Job: press a hinged arm upward so that its roller stays against the top of a pipe. It sits in the open, in drain water.

Everything is measured from the hinge axis. The arm is a channel, 25 mm wide inside, and the inner face of its web runs 8 mm from the axis. The fixed bracket's upper face lies 8 mm below the axis. The arm swings between 60 degrees above the bracket, where we need about 0.35 N m, and 10.7 degrees, where we want about 0.9 N m. The push must be even on both sides of the arm. Round the hinge sits a nylon arbor, 10.5 mm outside and 24.2 mm long. Along the bracket, stay within 29 mm of the axis, as a stop lands beyond that.

400 a year.

From 0.35 to 0.9 N m over 49 degrees means about 11 N mm per degree. One coil would push the arm on one side, so I wind two coils of opposite hand from a single wire. A bridge joins their outer ends and bears in the arm's web, 25 mm from the hinge. The two inner ends lie side by side on the bracket and are 27 mm long, short of the stop.

Wire of 1.7 mm on a mean diameter of 13.6 mm, with 5.3 turns a coil, gives that rate. The pair is 23.3 mm wide and fits the 25 mm channel. A preload of 32 degrees makes 0.35 N m with the arm up; folded, it is 81 × 11 = 890 N mm. The model shows the spring fitted, with the arm up and the legs 61.5 degrees apart; it must be made with them 32 degrees further open, at 93.5 degrees, or the preload is lost.

Each coil then carries 445 N mm, or about 1,020 MPa with the coil's curvature, an estimated 60% of its strength. Wound up, the coils still clear the 10.5 mm arbor by about 0.5 mm a side. Stainless spring wire suits the water; it is stress relieved after coiling.

The model, in CadQuery:

```python
"""Torsion spring. Two coils about X; their inner ends lie side by side on the bracket, and the bridge between their outer ends in the arm's web.

Drawn as fitted with the arm up, already wound by 32 degrees; this is not its free shape.
"""

from math import asin, cos, degrees, radians, sin
import cadquery as cq

SHEET_T = 1.5
HINGE_H = 8
ARM_UP = 60
WEB_Z = 9.5
WIRE_D, COIL_D, COIL_PITCH, COIL_TURNS, COIL_START, BRIDGE_R = 1.7, 13.6, 1.8, 5, 1.2, 3.4  # 11 N mm a degree
FOOT_LEG = 27
ARM_LEG = 25


def on_arm(y, z, angle):
    """A point that is given beside the hinge, level with the bracket, as it lies on an arm at that angle."""
    a = radians(angle)
    return y * cos(a) + z * sin(a), z * cos(a) - y * sin(a)


FOOT_SLOPE = -degrees(asin((HINGE_H - WIRE_D / 2 - COIL_D / 2) / FOOT_LEG))
LEG_SLOPE = ARM_UP + degrees(asin((WEB_Z - SHEET_T - WIRE_D / 2 - COIL_D / 2) / ARM_LEG))
COIL_ANGLE = 360 * COIL_TURNS + 180 + FOOT_SLOPE - LEG_SLOPE
COIL_END = COIL_START + COIL_PITCH * COIL_ANGLE / 360


def spring_point(x, slope, side, along):
    """On a leg that leaves the coil at that slope; side is 1 above the hinge and -1 below it."""
    y, z = on_arm(along, side * COIL_D / 2, -slope)
    return cq.Vector(x, y, z)


def two_arcs(start, leaving, end, arriving):
    """Two arcs that join two points smoothly, along the given directions."""
    chord, both, bend = end - start, leaving + arriving, 2 * (1 - leaving.dot(arriving))
    reach = ((chord.dot(both) ** 2 + bend * chord.dot(chord)) ** 0.5 - chord.dot(both)) / bend
    joint = (start + end + (leaving - arriving) * reach) * 0.5
    return [cq.Edge.makeTangentArc(start, leaving, joint), cq.Edge.makeTangentArc(joint, chord - both * reach, end)]


def spring_path(steps=32):
    """The wire's centre line, from one end through a coil, the bridge and the other coil."""
    halves = []
    for side in (-1, 1):
        coil = lambda k: spring_point(side * (COIL_START + (COIL_END - COIL_START) * k / steps), FOOT_SLOPE - COIL_ANGLE * k / steps, -1, 0)
        tip = spring_point(side * COIL_START, FOOT_SLOPE, -1, FOOT_LEG)
        knee, bridge = (spring_point(side * x, LEG_SLOPE, 1, along) for x, along in ((COIL_END, ARM_LEG - BRIDGE_R), (COIL_END - BRIDGE_R, ARM_LEG)))
        ways = [coil(0) - tip, *[coil(k + 0.01) - coil(k - 0.01) for k in range(1, steps)], knee - coil(steps)]
        stations = [(coil(k), way.normalized()) for k, way in enumerate(ways)]
        halves.append([cq.Edge.makeLine(tip, coil(0)), *[arc for a, b in zip(stations, stations[1:]) for arc in two_arcs(*a, *b)],
                       cq.Edge.makeLine(coil(steps), knee), cq.Edge.makeTangentArc(knee, stations[-1][1], bridge)])
    left, right = halves
    return cq.Wire.assembleEdges([*left, cq.Edge.makeLine(left[-1].endPoint(), right[-1].endPoint()), *right[::-1]])


path = spring_path()
result = (
    cq.Workplane(cq.Plane(origin=path.startPoint(), normal=path.tangentAt(0)))
    .circle(WIRE_D / 2)
    .sweep(path, transition="transformed", clean=False)
)
```
